Needed: 9,000 trays a year for slide-in battery modules, dry room. Datum: middle of the front face's lower edge; x across, y back, z up.

- Six blocks, 94 × 151 × 65 mm, 2.45 kg, lie 65 high, two across, three deep in 460 mm centred at y 254. They must not shift.
- Bay: 199.4 between guides, 535 deep. Slots at x ±55, 13 wide, must stop the module 357 out until lifted 2.
- Lid: top z 85, sides stepped down to z 70; M3 screws at x ±72, y 9 and 526.
- Rear plug: 95 × 20 opening at z 18; M3 at x ±53, z 19.
- Board pillars, 4.2 shank: x ±50, y 495.5.
- Front, x −88.5: lever screws M3, z 14 and 46; 3 mm stud moving z 32 to 38; switch screws below, y 15, x ±4 from there.
- Front, x 7.5: 7.1 post, z 13; 6 mm tab, z 24.5 to 32; 6 mm lamps, z 44 and 60.

The blocks weigh 14.7 kg and the shelf carries them, so 1 mm galvanised DX51D is enough. The tray is punched and folded into a box 198 mm wide, with 0.7 mm of play at each side of the bay. The last 8 mm of its sides turn in by 2.8 mm, so it finds the guides from 3.5 mm off line.

Seven lanced bridges rise 4 mm from the floor. Four close the 460 mm pocket at its ends, and three keep the two columns of blocks apart. They are formed from the sheet, but can't hold the blocks alone: three blocks fill only 453 of the 460 mm, and 4 mm stays free between their tops at z 66 and the lid's step. Two 5 mm foam pads in each column, between the blocks, and a 6 mm foam strip under the lid's step at each side are squeezed into these gaps, and must be fitted.

Two tongues, 10 mm wide, are lanced 1.4 mm below the floor. Their ramps ride in, and their square fronts stop the module on the way out; a 2 mm lift frees them.

Front and rear walls rise to z 84 and fold inward by 16 mm, with M3 collars for the lid. The front has two fields of 3.5 mm vents and two 4 mm holes, and each side a 20 × 26 mm window.

The part in CadQuery (millimetres):

```python
"""Battery tray."""

import cadquery as cq

THIN = 1
CATCH = 1.5
CORNER = 2.5  # a flange ends this far short of the next
SINK_D = 4.8
M3_CLEAR = 3.4
BRIDGE_W = 5
MODULE_W, MODULE_L, MODULE_H = 198, 535, 85
HALF = MODULE_W / 2
LID_Z = MODULE_H - THIN
STEP_X = 86
STEP_Z = 70
FAN_X = (-39, 54)
MIDDLE = sum(FAN_X) / 2
LEVER_X = -88.5
LEVER_Z = (14, 46)
LIFT = 6
STUD_Z = 32
MICRO = (16, 8, 25)
MICRO_Y = 15
BRACKET_H, BRACKET_TAB, THUMB_Z, LED_Z, LED_HOLE = 26, 6, 13, (60, 44), 6
PILLAR_D, POST_D = 4.2, 7.1  # self-clinching standoffs: the shanks of M3 and M4
LANCE_X, LANCE_Y, LANCE, LANCE_DROP, TAPER = 55, 345, 10, 1.4, (2.8, 8)  # a tray's safety catches and its tapered tail
BATTERY_PCB_Y = 491
PLUG_Z = 18
PLUG_NOSE = (70, 16)
GUIDE_PIN_X = 43
BLOCK = (94, 151, 65)
BLOCK_Y = 254
POCKET = 460
BLOCK_PITCH = BLOCK[1] + 3.3
SIGNS = (-1, 1)

# outer faces of the tray, each looking outwards, except FLOOR: the underside, looking up into the tray
FRONT = cq.Workplane("XZ")
REAR = cq.Workplane(cq.Plane((0, MODULE_L, 0), (-1, 0, 0), (0, 1, 0)))
LID = cq.Workplane("XY", origin=(0, 0, LID_Z))
FLOOR = cq.Workplane("XY")
SWITCH = cq.Workplane(cq.Plane((LEVER_X, MICRO_Y, 0), (1, 0, 0), (0, 0, -1)))


def bent(plane, path, span, t=THIN):
    """Bent sheet that lies to the left of path, between two coordinates across the plane."""
    way = -1 if plane == "XZ" else 1
    line = [cq.Vector(*p) for p in path]
    normals = [cq.Vector(a.y - b.y, b.x - a.x).normalized() for a, b in zip(line, line[1:])]
    bends = [
        (p + (a + b) * (2 * t / (1 + a.dot(b))), (a, (a + b).normalized(), b))
        for p, a, b in zip(line[1:], normals, normals[1:])
    ]
    section = cq.Workplane(plane).workplane(offset=way * span[0]).moveTo(*path[0])
    for centre, directions in bends:
        start, middle, end = [(centre - n * (2 * t)).toTuple()[:2] for n in directions]
        section = section.lineTo(*start).threePointArc(middle, end)
    section = section.lineTo(*path[-1]).lineTo(*(line[-1] + normals[-1] * t).toTuple()[:2])
    for centre, directions in reversed(bends):
        start, middle, end = [(centre - n * t).toTuple()[:2] for n in reversed(directions)]
        section = section.lineTo(*start).threePointArc(middle, end)
    section = section.lineTo(*(line[0] + normals[0] * t).toTuple()[:2]).close()
    return section.extrude(way * (span[1] - span[0]))


def holes(body, face, points, d, depth=THIN):
    return body.copyWorkplane(face).pushPoints(points).hole(d, depth)


def windows(body, face, points, size, depth=THIN):
    return body.copyWorkplane(face).pushPoints(points).rect(*size).cutBlind(-depth)


def collars(body, face, points, thread, t=THIN, height=1):
    """Tapped collars, drawn out of the sheet's far side."""
    drawn = face.pushPoints(points).circle((thread + t) / 2).extrude(-(t + height))
    return holes(body.union(drawn), face, points, thread, t + height)


def countersinks(body, face, points, t=THIN):
    return body.copyWorkplane(face).pushPoints(points).cskHole(M3_CLEAR, SINK_D, 90, t)


def bridges(body, plane, points, length=24, height=4, t=THIN):
    """Lanced bridges on a floor."""
    top = length / 2 - height
    ramp = (
        cq.Workplane(plane)
        .polyline([(-length / 2, 0), (length / 2, 0), (top, height), (-top, height)])
        .close()
        .extrude(BRIDGE_W / 2, both=True)
    )
    for x, y in points:
        body = body.union(ramp.translate((x, y, t))).cut(ramp.translate((x, y, 0)))
    return body


# A floor and four walls; the tails of the sides turn in, and lead the module between the guides.
(inward, length), tip = TAPER, MODULE_L - 1.5
tray = bent("XZ", [(-HALF, STEP_Z), (-HALF, 0), (HALF, 0), (HALF, STEP_Z)], (CORNER, tip - length - 1))
x = HALF - CORNER
tray = tray.union(bent("YZ", [(0, STEP_Z), (0, 0), (LANCE_Y, 0)], (-x, x)))
x = HALF - inward - 2
tray = tray.union(bent("YZ", [(LANCE_Y, 0), (MODULE_L, 0), (MODULE_L, STEP_Z)], (-x, x)))
for s in SIGNS:
    tail = [(s * HALF, tip - 2 * length), (s * HALF, tip - length), (s * (HALF - inward), tip)][::s]
    tray = tray.union(bent("XY", tail, (4, STEP_Z - 2)))

flange, x = 16, STEP_X - CORNER
tray = tray.union(bent("YZ", [(flange, LID_Z), (0, LID_Z), (0, STEP_Z)], (-x, x)))
tray = tray.union(bent("YZ", [(MODULE_L, STEP_Z), (MODULE_L, LID_Z), (MODULE_L - flange, LID_Z)], (-x, x)))

# Safety catches, and seats for lever, switch, bracket, lamps and plug.
tray = (
    tray.copyWorkplane(FLOOR)
    .pushPoints([(s * LANCE_X, LANCE_Y + LANCE / 2) for s in SIGNS])
    .rect(LANCE, LANCE)
    .cutBlind(THIN)
)
for s in SIGNS:  # a ramp going in, a stop coming out
    lance = (
        cq.Workplane("YZ")
        .workplane(offset=s * LANCE_X)
        .polyline([
            (LANCE_Y, -LANCE_DROP),
            (LANCE_Y + LANCE, 0),
            (LANCE_Y + LANCE, THIN),
            (LANCE_Y, THIN - LANCE_DROP),
        ])
        .close()
        .extrude(LANCE / 2, both=True)
    )
    tray = tray.union(lance)
tray = collars(tray, FRONT, [(LEVER_X, z) for z in LEVER_Z], 3)
tray = countersinks(tray, SWITCH, [(s * MICRO[0] / 4, 0) for s in SIGNS])
tray = countersinks(tray, REAR, [(s * (GUIDE_PIN_X + 10), PLUG_Z + 1) for s in SIGNS])
tray = holes(tray, FRONT, [(MIDDLE, THUMB_Z)], POST_D)
tray = holes(tray, FRONT, [(MIDDLE, z) for z in LED_Z], LED_HOLE)
tray = windows(tray, FRONT, [(LEVER_X, STUD_Z + LIFT / 2)], (4, LIFT + 4))
tray = windows(tray, FRONT, [(MIDDLE, BRACKET_H + (LIFT - CATCH) / 2)], (BRACKET_TAB + 0.5, LIFT + CATCH))
tray = windows(tray, REAR, [(0, PLUG_Z)], (2 * GUIDE_PIN_X + 9, PLUG_NOSE[1] + 4))

tray = collars(tray, LID, [(s * 72, y) for s in SIGNS for y in (9, MODULE_L - 9)], 3)
tray = holes(tray, FLOOR.workplane(offset=THIN), [(s * 50, BATTERY_PCB_Y + 4.5) for s in SIGNS], PILLAR_D)
tray = bridges(tray, "XZ", [(a * 30, BLOCK_Y + b * (POCKET + BRIDGE_W) / 2) for a in SIGNS for b in SIGNS])  # stops of the blocks
tray = bridges(tray, "YZ", [(0, BLOCK_Y + (i - 1) * BLOCK_PITCH) for i in range(3)])
for s in SIGNS:
    field = cq.Workplane("XZ", origin=(MIDDLE + s * 36, 0, 36))
    tray = tray.copyWorkplane(field).rarray(5, 5, 6, 10).rect(3.5, 3.5).cutBlind(-THIN)
tray = holes(tray, FRONT, [(70, 12), (80, 12)], 4)
tray = tray.copyWorkplane(cq.Workplane("YZ")).pushPoints([(75, 35)]).rect(20, 26).cutBlind(HALF, both=True)

result = tray
```
